Job: connect two coil ends of one motor phase to its supply core. Current is 26.5 A continuously and 90 A for one second, in surroundings up to 155 °C.

Use the shaft axis, with z = 0 at the part's underside and x toward the supply. The coil ends, each two 1.0 mm wires side by side, come up at radius 25.9, at 0° and 180°, to be soldered. The part lies in a plastic tray, free between radii 23.4 and 32.9. Inside radius 27, walls leave only 5 mm wide slots round each coil end. A lid presses on it between radii 28 and 32.

Toward x the tray has a slot 3.8 mm wide. Beyond it the supply runs parallel to the axis, along a plastic floor at x = 33.45, to a crimp splice that ends at z = 22.9. The splice is 3.6 mm wide inside and takes 6 to 8 mm² in all, of which the core is 4 mm². 10,000 a year.

Copper sheet of 0.8 mm, stamped and bent once, does this in one piece with no joint between ring and terminal.

The splice sets the tab. At 3.6 × 0.8 mm it has 2.9 mm², which with the core makes 6.9 mm², inside the splice's range. It carries 9.2 A/mm² continuously. At 90 A it warms by under 10 K in the second.

The ring, 64 mm outside and 56 inside, lies under the lid's pressing face. The near coil end takes half the current directly, and the other half splits both ways round the ring, so 4 mm of width is ample.

Each coil end has a lug 4.8 mm wide with a 2.2 mm hole, just over the two wires' 2 mm. Beside the hole 2.1 mm² remain for 13 A.

The tab is bent up with an inside radius of 0.8 mm, equal to the thickness. Its inner face stands at 33.5, just clear of the plastic floor.

CAD program (CadQuery, mm):

```python
"""Phase ring V."""

import math
import cadquery as cq

SLOTS, SHEET_T, SHEETS, STACK_AT = 12, 0.5, 108, 31
STACK_L = SHEETS * SHEET_T
CAP_H = 7
TRAY_AT = STACK_AT + STACK_L + CAP_H
TRAY_T = 1.2
RING_D = 64
RING_BORE = 56
RING_T = 0.8
SEPARATOR_T = 0.5
LUG_R = 25.9
LUG_W = 4.8
COIL_END_HOLE = 2.2
TAB_W, TAB_R, TAB_BEND, TAB_END_AT, TAB_PITCH = 3.6, 33.5, 0.8, 120, 5.4
RING_AT = [TRAY_AT + TRAY_T + k * (RING_T + SEPARATOR_T) for k in range(4)]
PHASE_AT = [RING_AT[1], RING_AT[3], RING_AT[2]]


def polar(r, angle):
    return r * math.cos(math.radians(angle)), r * math.sin(math.radians(angle))


HALF_SLOT = 180 / SLOTS


def connection_ring(lugs):
    """A connection ring, with an eye for a coil end over each of those teeth."""
    ring = cq.Workplane("XY").circle(RING_D / 2).circle(RING_BORE / 2).extrude(RING_T)
    for angle in lugs:
        lug = (
            cq.Workplane("XY")
            .center((LUG_R + RING_BORE / 2 + 1) / 2, 0)
            .slot2D(RING_BORE / 2 + 1 - LUG_R + LUG_W, LUG_W)
            .extrude(RING_T)
        )
        ring = ring.union(lug.rotate((0, 0, 0), (0, 0, 1), angle))
    ring = (
        ring.edges("|Z")
        .filter(lambda e: abs(math.hypot(e.Center().x, e.Center().y) - RING_BORE / 2) < 0.01)
        .fillet(RING_T)
    )
    eyes = (
        cq.Workplane("XY")
        .pushPoints([polar(LUG_R, angle) for angle in lugs])
        .circle(COIL_END_HOLE / 2)
        .extrude(RING_T)
    )
    return ring.cut(eyes)


def tab_offset(phase):
    return (phase - 1) * TAB_PITCH


def phase_lugs(phase):
    """From the tab's side, the teeth on which that phase's two paths begin; each ends on the tooth before."""
    return [(phase - 1) * 4 * HALF_SLOT + side for side in (0, 180)]


phase = 1

high, root = TAB_END_AT - PHASE_AT[phase], (RING_D + RING_BORE) / 4
tab = (
    cq.Workplane("XZ", origin=(0, tab_offset(phase), 0))
    .moveTo(root, 0)
    .lineTo(TAB_R - TAB_BEND, 0)
    .tangentArcPoint((TAB_R + RING_T, TAB_BEND + RING_T), relative=False)
    .lineTo(TAB_R + RING_T, high)
    .lineTo(TAB_R, high)
    .lineTo(TAB_R, TAB_BEND + RING_T)
    .tangentArcPoint((TAB_R - TAB_BEND, RING_T), relative=False)
    .lineTo(root, RING_T)
    .close()
    .extrude(TAB_W / 2, both=True)
)

result = connection_ring(phase_lugs(phase)).union(tab)
```
